Six gearboxes in each floor-cleaning robot use the same bearing for their plastic output shaft, which makes 300,000 a year. The shaft's journal is 10 mm across; the seat in the glass-filled nylon case is a 13.12 mm hole, 4 mm long over all, with a recess 15.2 across and 1 deep at its inner end, where a shoulder of some of the gears rests on the bearing. The worst load is 50 N at 82 rpm on a drive wheel, and the fastest duty 10 N at 1,200 rpm on a brush. Nobody will oil it in five years of daily use.

Glass-filled nylon would wear a plastic journal, so a separate bearing has to stand between them. Oil-filled sintered bronze needs no care, and pressing powder to shape suits this number.

The bore is 10.2 mm. The outside is 13.2, which gives 0.08 mm of press in the seat, and some of the bore's play is lost when it goes in. A flange of 15 x 1 mm fills the recess. It sets the depth when the bush is pressed and gives the gears' shoulders a bronze face to run on.

Four millimetres of length is enough. The wheel presses with 50 / (10 x 4) = 1.25 MPa at 0.04 m/s. The brush gives 0.25 MPa at 0.63 m/s, a product of 0.16 MPa·m/s, about a tenth of what oiled bronze usually stands.

CAD program (CadQuery, mm):

```python
"""Bush."""

import cadquery as cq

BUSH_ID = 10.2
BUSH_OD = 13.2
BUSH_LONG = 4
BUSH_FLANGE = (15, 1)

result = (
    cq.Workplane("XY", origin=(0, 0, -BUSH_LONG / 2))
    .circle(BUSH_OD / 2)
    .circle(BUSH_ID / 2)
    .extrude(BUSH_LONG)
    .union(
        cq.Workplane("XY", origin=(0, 0, BUSH_LONG / 2))
        .circle(BUSH_FLANGE[0] / 2)
        .circle(BUSH_ID / 2)
        .extrude(-BUSH_FLANGE[1])
    )
)
```
